Cold vapour comes back from the test head through a hose, and this pipe leads it from the hose's manifold to the coldest heat exchanger. On the way, a capillary adds liquid refrigerant. That liquid must run to the exchanger and never back into the hose, even with the compressor stopped.

From the mouth of the exchanger's lower rear port:

- port: socket 10.1 mm in bore, 8 mm deep;
- manifold: 10.1 mm side hole, 102 mm forward, same height, 13 mm further back, facing the same way; the pipe may enter only 5 mm;
- capillary: 1.6 mm, arriving from the exchanger's side and ending 18 mm forward, 26 mm up and 32 mm in front;
- lid of the foamed box: 61 mm in front, with at least 20 mm of foam to remain.

Expect -110 °C. Proof pressure is 78 bar, three times the cut-out. One per instrument, 120 a year.

Both ends lie at the same height, so a level pipe would let injected liquid drain either way. I bend it into an arch and let the capillary enter the leg on the exchanger's side.

After bending, the crest's centre line is 66 mm above the ports. The lowest point of the 8 mm bore there is at 62 mm, 36 mm above the capillary. Liquid therefore falls to the exchanger.

- **Tube:** 10 × 1 mm copper, CNC bent and brazed. At 78 bar its wall sees 7.8 × 9 / (2 × 1) = 35 MPa, well under the tensile strength of about 200 MPa.
- **Bends:** two of 90° at the ends and one of about 118° at the crest, all at 20 mm radius, twice the diameter.
- **Injection hole:** 1.7 mm, through one wall only, on a straight part of the leg where the tube is still round.
- **Depth:** the arch stands 32 mm in front of the port, which leaves 61 - 32 - 5 = 24 mm of foam.

CAD program (FreeCAD, mm):

```python
"""Return loop.

x runs from the exchanger's middle to the instrument's rear, y into the port, z up; the port's mouth is at (21, 131.8, 90).
"""

import math

import FreeCAD as App
import Part
from FreeCAD import Vector

Y = Vector(0, 1, 0)
BRAZE = 0.1  # a socket over its pipe

THIN = 1.2
SOCKET = 8
HOSE_Y = 155
HOSE_Z = 90
SUCTION = (10, 8)
CAPILLARY = (1.6, 0.5)
BOX_Y = (72, 208)
PLATES, PORT_X, PORT_RISE, STUB, SPACER = (76, 206, 30), 21, 172, 15, 30
PORT_Y = BOX_Y[1] - THIN - SPACER - PLATES[2] - STUB
PIPE_Y = PORT_Y - 32
STAGE = 120
EXCHANGERS = [420 - i * STAGE for i in range(3)]  # warm to cold; high pressure falls in the front ports, the return rises in the rear ones
DRAIN = 15
SEPARATOR_Z = HOSE_Z + 11
INJECT_RISE = SEPARATOR_Z + DRAIN - HOSE_Z
LINK_SLOPE = STAGE / PORT_RISE
MANIFOLD_X = 81
MANIFOLD_PORT = 18


def pierce(shape, point, axis, d, reach):
    return shape.cut(Part.makeCylinder(d / 2, 2 * reach, point - axis * reach, axis))


def fillet_polyline(corners, radius):
    edges = []
    start = corners[0]
    for before, corner, after in zip(corners, corners[1:], corners[2:]):
        u = (before - corner).normalize()
        v = (after - corner).normalize()
        half = u.getAngle(v) / 2
        setback = radius / math.tan(half)
        first, last = corner + u * setback, corner + v * setback
        middle = corner + (u + v).normalize() * (radius / math.sin(half) - radius)
        edges.append(Part.LineSegment(start, first).toShape())
        edges.append(Part.Arc(first, middle, last).toShape())
        start = last
    edges.append(Part.LineSegment(start, corners[-1]).toShape())
    return Part.Wire(edges)


def pipe(size, *corners, tapping=()):
    """tapping: (point of the centre line, way out, tube) of each hole for a thin branch."""
    path = fillet_polyline(corners, 2 * size[0])
    outside, bore = [
        path.makePipeShell([Part.Wire(Part.Circle(corners[0], corners[1] - corners[0], d / 2).toShape())], True, False)
        for d in size
    ]
    part = outside.cut(bore)
    for point, out, (d, _) in tapping:
        part = pierce(part, point + out * (size[0] / 2), out, d + BRAZE, 2)
    return part


def jumper(size, y, start, *via, end, **more):
    """A pipe between two sockets that open toward -y; its middle lies in the plane y."""
    start, end = Vector(*start), Vector(*end)
    middle = [Vector(x, y, z) for x, z in [(start.x, start.z), *via, (end.x, end.z)]]
    return pipe(size, start, *middle, end, **more)


INJECTION = [(Vector(PORT_X - INJECT_RISE * LINK_SLOPE, PIPE_Y, HOSE_Z + INJECT_RISE), Y, CAPILLARY)]

crest = 85

result = jumper(SUCTION, PIPE_Y, (PORT_X, PORT_Y + SOCKET, HOSE_Z), (PORT_X - crest * LINK_SLOPE, HOSE_Z + crest),
                end=(MANIFOLD_X + MANIFOLD_PORT - EXCHANGERS[2], HOSE_Y - SUCTION[0] / 2, HOSE_Z), tapping=INJECTION)
Part.show(result)
```
